- Closes the opening in a robot's back through which the battery is plugged, and carries its charging inlets and main switch.
- Datum: centre plane, floor, and the body's mid-plane; seen from behind.
- Opening: 190 × 204, corners R20, centre 328 high. The hatch continues the body's curved skin, which on the centre line lies 223 behind the mid-plane at 260 high and 194 at 340.
- Fixing seats, M4 threads: x ±68 at 240 high, faces 208.5 behind; x ±68 at 416 high, faces 143.5 behind.
- At 272 high: two M6 charging contacts at x ±40, 10 mm tall, their faces level with the skin; a rocker switch for a 19 × 12.7 cut-out at x −11; an 8 mm socket at x 15.
- Light push from dock and plugs. Painted to match the body.
- 300 a year.

The outside has to follow a curved skin while the inside meets flat seats at set depths. Formed sheet controls only one face, so this piece is moulded in ABS, 2.5 mm thick, and painted with the body.

It is 0.6 mm smaller than the opening all round. The switch and inlets need a flat panel, so a recess of 112 × 30 mm has its floor 209 mm behind the mid-plane, about 10 mm under the skin. That brings the contacts level with the body, and keeps switch and socket out of the way of knocks.

Four wells, 9 mm across at the foot, reach down to the threaded seats; their floors are 2.5 mm thick and take M4 screws whose heads are sunk. Wells have 2 degrees of draft and the recess 3, so both leave the mould straight. The inside follows every hollow at the same wall thickness, which avoids sink marks. The recess's rim is rounded to 3 mm, and the wells' rims to 2.

CAD program (CadQuery, mm):

```python
"""Hatch, built as if in the body's front, whose skin has the same shape: -Y here is behind the mid-plane, and +X is to the right as seen from behind."""

import math
import cadquery as cq


def pair(x, y):
    return [(-x, y), (x, y)]


SKIN = 2.5  # mouldings
INSIDE_R = SKIN / 2
RIM_R = 2
CLEAR = {3: 3.4, 4: 4.5, 5: 5.5, 6: 6.6}  # ISO 273 medium
BODY = [(140, 247, 234, 2.7), (180, 246, 233, 2.7), (215, 245, 231, 2.7), (260, 238, 223, 2.7), (340, 208, 194, 2.6), (430, 168, 158, 2.5),
        (525, 140, 130, 2.5), (615, 125, 113, 2.5), (710, 119, 108, 2.5), (800, 126, 109, 2.5), (880, 135, 111, 2.6), (960, 151, 112, 2.7),
        (1040, 171, 110, 2.8), (1090, 175, 104, 2.8), (1120, 172, 92, 2.7), (1146, 152, 71, 2.5), (1162, 120, 52, 2.3), (1173, 76, 34, 2.1), (1179, 36, 17, 2)]
LEAN = 0.035  # draft towards the side seams
HATCH, HATCH_Z = (190, 204), 328
HATCH_SCREW_X, HATCH_SEATS = 68, [(240, -211), (416, -146)]  # height and y of the screws' seats
RECESS, RECESS_Z, RECESS_Y, RECESS_RIM_R = (112, 30), 272, -209, 3
CONTACT_X, SWITCH_X, JACK_X = 40, -11, 15
BLOCK_BORE = 9


def facing(y, z=0):
    """The upright plane at y, seen from the front."""
    return cq.Workplane("XZ", origin=(0, y, z))


def cones(plane, spots, d, length, draft):
    """Round posts that stand on a plane and widen by the draft."""
    cone = cq.Solid.makeCone(d / 2, d / 2 + length * math.tan(math.radians(draft)), length)
    return plane.pushPoints(spots).eachpoint(lambda loc: cone.moved(loc), True).vals()


def through(rows):
    """A smooth curve through the rows that never overshoots them, as a function from 0 to 1."""
    steps = [math.dist(a[:3], b[:3]) for a, b in zip(rows, rows[1:])]
    rates = [[(v - u) / h for u, v in zip(a, b)] for a, b, h in zip(rows, rows[1:], steps)]
    slopes = [rates[0], *([2 * p * q / (p + q) if p * q > 0 else 0 for p, q in zip(a, b)] for a, b in zip(rates, rates[1:])), rates[-1]]
    marks = [sum(steps[:i]) for i in range(len(rows))]

    def row(share):
        k = min(max(sum(m <= share * marks[-1] for m in marks) - 1, 0), len(steps) - 1)
        t, h = (share * marks[-1] - marks[k]) / steps[k], steps[k]
        return [(1 + 2 * t) * (1 - t) ** 2 * a + t * (1 - t) ** 2 * h * p + t * t * (3 - 2 * t) * b + t * t * (t - 1) * h * q
                for a, b, p, q in zip(rows[k], rows[k + 1], slopes[k], slopes[k + 1])]
    return row


def oval(turn, fullness):
    """A point of the unit superellipse."""
    r = (abs(math.cos(turn)) ** fullness + abs(math.sin(turn)) ** fullness) ** (-1 / fullness)
    return r * math.cos(turn), r * math.sin(turn)


def arch(points):
    """A spline through evenly spaced points, closed by its chord."""
    return cq.Wire.assembleEdges([cq.Edge.makeSpline(points, parameters=list(range(len(points)))), cq.Edge.makeLine(points[-1], points[0])])


def inward(surface, s, t, inset):
    """The point that lies inset under a surface given as a function of s and t."""
    step = 0.001
    normal = (surface(s + step, t) - surface(s - step, t)).cross(surface(s, t + step) - surface(s, t - step)).normalized()
    return surface(s, t) - normal * inset


body_row = through(BODY)


def body_point(share, turn):
    z, a, b, fullness = body_row(share)
    u, v = oval(turn, fullness)
    return cq.Vector((a - LEAN * b * v) * u, -b * v, z)


def body(inset):
    """The front half of the body, inset under its skin; it runs on past the side seams."""
    rows, spans, sections = 44, 16, []
    for i in range(rows + 1):
        share = i / rows
        points = [inward(body_point, share, math.pi * k / spans, inset) for k in range(spans + 1)]
        if i in (0, rows):
            points = [cq.Vector(p.x, p.y, body_row(share)[0] - inset) for p in points]
        way = (body_point(share, 0) - body_point(share, 0.02)).normalized()
        past = points[0] + way * max((points[1] - points[0]).Length, 14 + inset)
        sections.append(arch([past, *points, cq.Vector(-past.x, past.y, past.z)]))
    return cq.Solid.makeLoft(sections)


def rounded_window(y, size, z, radius, grow=0):
    return facing(y, z).rect(size[0] - 2 * radius, size[1] - 2 * radius).offset2D(radius + grow)


def hatch_hollows(grow):
    """The screw wells and the recess for switch, socket and contacts."""
    wells = [w for z, y in HATCH_SEATS for w in cones(facing(y + grow), pair(HATCH_SCREW_X, z), BLOCK_BORE + 2 * grow, 30, 2)]
    floor = rounded_window(RECESS_Y + grow, RECESS, RECESS_Z, 8, grow).val()
    mouth = rounded_window(RECESS_Y + grow - 30, RECESS, RECESS_Z, 8, grow + 30 * math.tan(math.radians(3))).val()
    return cq.Compound.makeCompound([*wells, cq.Solid.makeLoft([floor, mouth], True)])


def rims(part, side):
    """The edges of each opening in the skin's outside (0) or inside (1), the shortest opening first."""
    skins = sorted(part.faces().vals(), key=lambda f: f.Area())[-2:]
    skin = sorted(skins, key=lambda f: f.Center().y)[side]
    return [w.Edges() for w in sorted(skin.innerWires(), key=lambda w: w.Length())]


hatch = (
    rounded_window(-100, HATCH, HATCH_Z, 20, -0.6)
    .extrude(200)
    .intersect(cq.Workplane(obj=body(0)))
    .cut(cq.Workplane(obj=body(SKIN).cut(hatch_hollows(SKIN))))
    .cut(cq.Workplane(obj=hatch_hollows(0)))
)
hatch = hatch.newObject([e for rim in rims(hatch, 1) for e in rim]).fillet(INSIDE_R)
hatch = hatch.newObject(rims(hatch, 0)[-1]).fillet(RECESS_RIM_R)
hatch = hatch.newObject([e for rim in rims(hatch, 0)[:-1] for e in rim]).fillet(RIM_R)
for y, radius in ((RECESS_Y, INSIDE_R), (RECESS_Y + SKIN, RIM_R)):
    hatch = hatch.faces("|Y").faces(cq.selectors.NearestToPointSelector((0, y, RECESS_Z))).edges().fillet(radius)

openings = (
    cq.Workplane("XZ")
    .pushPoints([s for z, _ in HATCH_SEATS for s in pair(HATCH_SCREW_X, z)])
    .circle(CLEAR[4] / 2)
    .pushPoints(pair(CONTACT_X, RECESS_Z))
    .circle(6.2 / 2)
    .pushPoints([(JACK_X, RECESS_Z)])
    .circle(8.2 / 2)
    .pushPoints([(SWITCH_X, RECESS_Z)])
    .rect(19, 12.7)
    .extrude(300)
)

result = hatch.cut(openings)
```
